- Links a servo's horn to the hose of a small water nozzle, so that the nozzle sweeps 90° to each side.
- Datum: the sweep axis, on top of the horn; x toward the nozzle.
- Horn below: two arms, 36 mm long overall, 2 mm thick, drilled at x ±11 for 2.2 x 6.5 mm tapping screws from below.
- The horn's centre screw, head 4 mm across, is driven from above after this piece is on the horn.
- Hose above: 8 mm outside, along x. A cable tie 2.5 mm wide grips it at x 14.5; another at x -7.5 guides it loosely and must let it swing a little.
- Torque: 0.03 N m in use, 0.18 N m if the servo stalls.
- Wet at times. 200 needed yearly.

The hose needs a straight bed longer than the gap between its ties, and the horn's screws need something to bite. A strip of 5 mm foamed PVC does both: the screws pass 2 mm of horn and hold in 4.5 mm of sheet, without reaching the hose. At stall each carries 0.18 / 0.022 = 8 N, or 0.8 MPa on the hole's wall.

The strip is 37 mm long, from x -15.5 to 21.5, so both ties have sheet on either side. It is 10 mm wide. The rear tie stands as wide as the strip and leaves the 8 mm hose 2 mm to swing.

A 4.5 mm hole on the axis passes the centre screw's head, so the horn can be fitted to the strip on the bench and then screwed to the servo. The pilots are 1.6 mm. Routed and drilled, it comes out of sheet offcuts.

The part in CadQuery (millimetres):

```python
"""Nozzle carrier; x = 0 is its rear end, the sweep axis stands at x = 15.5, and z = 0 is the horn's top."""

import cadquery as cq

SHEET = 5  # foamed PVC
CARRIER_L = 37
CARRIER_W = 10
CARRIER_BACK = 15.5  # behind the sweep axis
HORN_SCREW_X = 11  # to each side of the axis
HORN_ACCESS = 4.5  # for the horn's centre screw
CARRIER_PILOT = 1.6
SIDES = (-1, 1)


def horn_holes():
    return [(CARRIER_BACK + side * HORN_SCREW_X, 0) for side in SIDES]


carrier = (
    cq.Workplane("XY")
    .box(CARRIER_L, CARRIER_W, SHEET, centered=(False, True, False))
    .faces(">Z")
    .workplane(origin=(0, 0, SHEET))
    .pushPoints([(CARRIER_BACK, 0)])
    .hole(HORN_ACCESS)
    .faces(">Z")
    .workplane(origin=(0, 0, SHEET))
    .pushPoints(horn_holes())
    .hole(CARRIER_PILOT)
)

result = carrier
```
